Operators open this front cover of a tube pump by hand, under 20 N at its edge, and watch the rotor through it. Datum: shaft axis, housing rim z 0, front +z, ports up; mm.
- Rim 43 x 52.5, centred y 4.75. Track bore 32.3, narrowing 0.6° inwards; a rib ends at y 17.
- Keyholes at 0/180/270° on a 38.2 circle: lips 1.5 thick, slot 2 wide, opening to 3.2 at 12.5° anticlockwise. They lead behind the panel; keep liquid out.
- Nub 2.6 x 4.5, 1.8 high, left edge, y 22.3, to latch on.
- Rotor 25 across to z 2, boss 9.96 to z 5.3; hold its 10 x 15 x 4 ball bearing. Rollers reach radius 14.8, z -0.6.
- Two tube fittings, x ±10.3: collars 8.5 wide, y 25.85 to 28.35, front z -2.75; hold them in.
A burst tube's 150 mL/min must drain forward of the panel. Ethanol wipes. 5,000 yearly.

It has to be clear and carry a spring latch, so I mould it in polycarbonate with 1.8 mm walls. Three pegs, with 3 mm heads on 1.7 mm necks, enter the keyholes and turn home. Pads round them lie over the keyholes and shut them.

A ring 1 mm thick reaches 1.8 mm into the track with 0.03 mm of play. It centres the cover and stays outside the rollers. The bearing's seat is bored after moulding to 14.96 mm: 0.27% strain, about 6 MPa, low enough for a plastic that ethanol can crack.

The latch is an arm 12.6 mm long, tapering from 1.9 mm at its root to 1.4 mm where its tooth begins, that bends about 0.75 mm past the nub. Its tooth has a 20° ramp for closing and a 40° catch. I expect about 11 N at a corner, to be tested. Two tongues stop 0.1 mm in front of the fittings' collars. A 7 x 2 mm opening in the bottom edge drains a spill.

The part in build123d (millimetres):

```python
"""Cover."""

from math import acos, cos, degrees, radians, sin, tan
from build123d import *

HEAD_W, HEAD_H, HEAD_R, RIM_R = 43, 52.5, 3, 0.5
HEAD_MID = (HEAD_H - HEAD_W) / 2
DRAFT, FINE_DRAFT = 2, 0.6
TRACK_D = 32.3
RIB_TIP = 17
TUBE_DEPTH = 7
NUB_Y, NUB_L, NUB_W, NUB_H = 22.3, 4.5, 2.6, 1.8
PEG_CIRCLE, PEG_ANGLES, UNLOCK, PEG_STOP = 38.2, (0, 180, 270), 12.5, 2.3
KEY_D = 3.2
PEG_D = 3
PEG_NECK = 1.7
PEG_L = 3.4
NECK_DROP = 1.55
COVER_W, COVER_H = HEAD_W - RIM_R, HEAD_H - RIM_R
COVER_T, COVER_WALL, COVER_BEVEL, COVER_RIB = 7.8, 1.8, 1.5, 1.2
CEILING = COVER_T - COVER_WALL
RIB_ANGLES = (0, 45, 90, 180, 225, 270, 315)
PAD_W, PAD_CORE = KEY_D + 0.5, 1.5  # the pegs' pads shut the keyholes, whose rooms are open behind the panel
LABEL_W, LABEL_H, LABEL_Y = 21, 9, 20
SPIGOT_L, SPIGOT_T, SPIGOT_PLAY = 1.8, 1, 0.03  # the guard ring runs on into the track and centres the cover
WEEP_X, WEEP_W, WEEP_H = -6.5, 7, 2  # a spill at the pump's full flow runs out here, in front of the panel
SUPPORT_D = 15
SUPPORT_W = 4
SUPPORT_SEAT, SUPPORT_Z = SUPPORT_D - 0.04, 2.3  # a light press: 6 MPa in the PC
KEEPER_XS, KEEPER_T, KEEPER_FROM, KEEPER_TO = (-7.6, 9.4), 1.6, 24.6, 26.8  # two tongues swing in over the fittings' collars
ARM_ROOT, ARM_ANGLE, ARM_L, ARM_T, ARM_END_T = (-8.2, 26.5), 215, 12.6, 1.9, 1.2
ARM_LOW, ARM_HIGH, ARM_SLIT = 0.2, 4.8, (18, 28)
TOOTH_AT, TOOTH_H, TOOTH_CATCH, TOOTH_RAMP = 11.3, 1.95, 40, 20
COLLAR_W = 8.5
LOW = (Align.CENTER, Align.CENTER, Align.MIN)
HIGH = (Align.CENTER, Align.CENTER, Align.MAX)
OUTWARD = (Align.MIN, Align.CENTER)
UPWARD = (Align.CENTER, Align.MIN)


def level(z):
    return Plane.XY.offset(z)


def polar(r, angle):
    return r * cos(radians(angle)), r * sin(radians(angle))


def spread(depth, angle):
    """How much a drafted size grows across, over that depth."""
    return 2 * depth * tan(radians(angle))


def around(angles, r=0):
    return Locations(*[Rot(Z=angle) * Pos(r, 0) for angle in angles])


def keyhole_way():
    """The arc that the first peg follows."""
    return Edge.make_circle(PEG_CIRCLE / 2, start_angle=-PEG_STOP, end_angle=UNLOCK)


def make_peg():
    # A bayonet peg: two flats make the neck that passes between the keyhole's lips
    with BuildPart() as peg:
        Cylinder(PEG_D / 2, PEG_L, align=HIGH)
        chamfer(peg.edges().group_by(Axis.Z)[0], 0.4)
        with GridLocations(PEG_NECK + PEG_D, 0, 2, 1):
            Box(PEG_D, PEG_D, NECK_DROP, align=HIGH, mode=Mode.SUBTRACT)
    return peg.part


def make_guard():
    """The ring that keeps the tube in its track and centres the cover there, open at the weep.

    Its pad bears on the housing's rib, and lands on the rim if the cover is put on the wrong way round.
    """
    height = SPIGOT_L + CEILING
    out, lean = TRACK_D / 2 - SPIGOT_PLAY - spread(SPIGOT_L, FINE_DRAFT) / 2, spread(height, FINE_DRAFT) / 2
    with BuildPart() as guard:
        with BuildSketch(Plane.XZ) as half:
            Polygon((out - SPIGOT_T, -SPIGOT_L), (out, -SPIGOT_L), (out + lean, CEILING), (out - SPIGOT_T - lean, CEILING), align=None)
            chamfer(half.vertices().group_by(Axis.Y)[0].sort_by(Axis.X)[-1], 0.3)
        revolve(axis=Axis.Z)
        with BuildSketch(level(-SPIGOT_L)):
            SlotArc(Edge.make_circle(out + RIB_TIP - TRACK_D / 2 - 0.8, start_angle=89 - UNLOCK, end_angle=91), 1.6)
        extrude(amount=height, taper=-FINE_DRAFT)
        with BuildSketch(level(-SPIGOT_L)), Locations((WEEP_X, -TRACK_D / 2)):
            Rectangle(WEEP_W, TRACK_D)
        extrude(amount=height, taper=FINE_DRAFT, mode=Mode.SUBTRACT)
    return guard.part


def make_arm_slit():
    """What frees the latch's arm from the ceiling; it is drawn out through the side wall."""
    with BuildPart() as slit:
        with BuildSketch(Plane.YZ.offset(KEEPER_XS[0] - KEEPER_T / 2)), Locations((ARM_SLIT[0], ARM_HIGH)):
            Rectangle(ARM_SLIT[1] - ARM_SLIT[0], CEILING - ARM_HIGH + 0.05, align=(Align.MIN, Align.MIN))
        extrude(amount=-COVER_W / 2, taper=-FINE_DRAFT)
    return slit.part


ARM = Pos(*ARM_ROOT) * Rot(Z=ARM_ANGLE)


def make_cover_room():
    """The cover's hollow side."""
    nub = Vector(NUB_W / 2 - HEAD_W / 2, NUB_Y)
    with BuildPart() as ribs:
        with BuildSketch(level(CEILING / 2)), around(RIB_ANGLES, TRACK_D / 2 - SPIGOT_T / 2):
            Rectangle(HEAD_W / 2, COVER_RIB, align=OUTWARD)
        extrude(amount=CEILING / 2, taper=-1)
        # The bearing's boss
        with BuildSketch(level(SUPPORT_Z)):
            Circle(SUPPORT_SEAT / 2 + 1.6)
        extrude(amount=CEILING - SUPPORT_Z, taper=-1)
        # Pads under the pegs, and the ribs that carry the tongues
        with BuildSketch(), around(PEG_ANGLES):
            SlotArc(keyhole_way(), PAD_W)
        extrude(amount=CEILING, taper=-FINE_DRAFT)
        with BuildSketch(), Locations(*[(x, KEEPER_FROM) for x in KEEPER_XS]):
            RectangleRounded(KEEPER_T, 8, 0.4, align=UPWARD)
        extrude(amount=CEILING, taper=-FINE_DRAFT)
    with BuildPart() as room:
        with BuildSketch(), Locations((0, HEAD_MID)):
            RectangleRounded(COVER_W - 2 * COVER_WALL, COVER_H - 2 * COVER_WALL, 1.2)
        extrude(amount=CEILING, taper=DRAFT)
        fillet(room.edges().group_by(Axis.Z)[-1], 0.6)
        add(ribs.part, mode=Mode.SUBTRACT)
        # Each pad is cored over its keyhole's wide end
        with BuildSketch(), around(PEG_ANGLES), Locations(polar(PEG_CIRCLE / 2, UNLOCK)):
            Circle(PAD_CORE / 2)
        extrude(amount=3 * PAD_CORE, taper=FINE_DRAFT)
        # The bearing's seat, with its lead-in and a shoulder for the outer ring
        seat, shoulder = SUPPORT_SEAT / 2, SUPPORT_Z + SUPPORT_W
        with BuildSketch(Plane.XZ):
            Polygon((0, SUPPORT_Z), (seat + 0.2, SUPPORT_Z), (seat, SUPPORT_Z + 0.3), (seat, shoulder), (seat - 0.7, shoulder),
                    (seat - 0.8, shoulder + 0.2), (0, shoulder + 0.2), align=None)
        revolve(axis=Axis.Z)
        # The notch that the nub swings through, room round the latch's tooth, and the weep
        with BuildSketch():
            with BuildLine(mode=Mode.PRIVATE):
                way = CenterArc((0, 0), nub.length, degrees(acos(nub.X / nub.length)), -5)
            SlotArc(way, NUB_L + 0.7)
        extrude(amount=NUB_H + 0.1)
        with BuildSketch(), Locations(ARM * Pos(TOOTH_AT, -0.4)):
            Circle(2.4)
        extrude(amount=CEILING - 0.6, taper=DRAFT)
        with Locations((WEEP_X, HEAD_MID - COVER_H / 2)):
            Box(WEEP_W, 3 * COVER_WALL, WEEP_H, align=LOW)
    return room.part


peg, room, guard, slit = make_peg(), make_cover_room(), make_guard(), make_arm_slit()
catch, ramp = (ARM_L - TOOTH_AT) * tan(radians(TOOTH_CATCH)), (TOOTH_H - 0.7) / tan(radians(TOOTH_RAMP))
with BuildPart() as cover:
    with BuildSketch(), Locations((0, HEAD_MID)):
        RectangleRounded(COVER_W, COVER_H, HEAD_R)
    extrude(amount=COVER_T, taper=DRAFT)
    chamfer(cover.edges().group_by(Axis.Z)[-1], COVER_BEVEL)
    # The frame round the label
    with BuildSketch(level(COVER_T)), Locations((0, LABEL_Y)):
        RectangleRounded(LABEL_W + 0.7, LABEL_H + 0.7, 1)
        RectangleRounded(LABEL_W - 0.7, LABEL_H - 0.7, 0.3, mode=Mode.SUBTRACT)
    extrude(amount=-0.2, mode=Mode.SUBTRACT)
    add(room, mode=Mode.SUBTRACT)
    with around(PEG_ANGLES, PEG_CIRCLE / 2):
        add(peg)
    add(guard)
    # Tongues that hold the fittings in their seats
    with BuildSketch(), Locations(*[(x, KEEPER_FROM) for x in KEEPER_XS]):
        RectangleRounded(KEEPER_T, KEEPER_TO - KEEPER_FROM, 0.4, align=UPWARD)
    extrude(amount=COLLAR_W / 2 + 0.1 - TUBE_DEPTH, taper=FINE_DRAFT)
    # Latch: its tooth has a gentle ramp to lock, and a steep catch
    with BuildSketch(Plane(ARM).offset(ARM_LOW)) as arm:
        Polygon((-0.8, -ARM_T / 2), (TOOTH_AT - ramp, -0.7), (TOOTH_AT, -TOOTH_H), (ARM_L, catch - TOOTH_H), (ARM_L, ARM_END_T / 2), (-0.8, ARM_T / 2), align=None)
        fillet(arm.vertices().sort_by(Axis.X)[2:], 0.2)
    extrude(amount=ARM_HIGH - ARM_LOW + 0.5, taper=-FINE_DRAFT)
    add(slit, mode=Mode.SUBTRACT)

result = cover.part
```
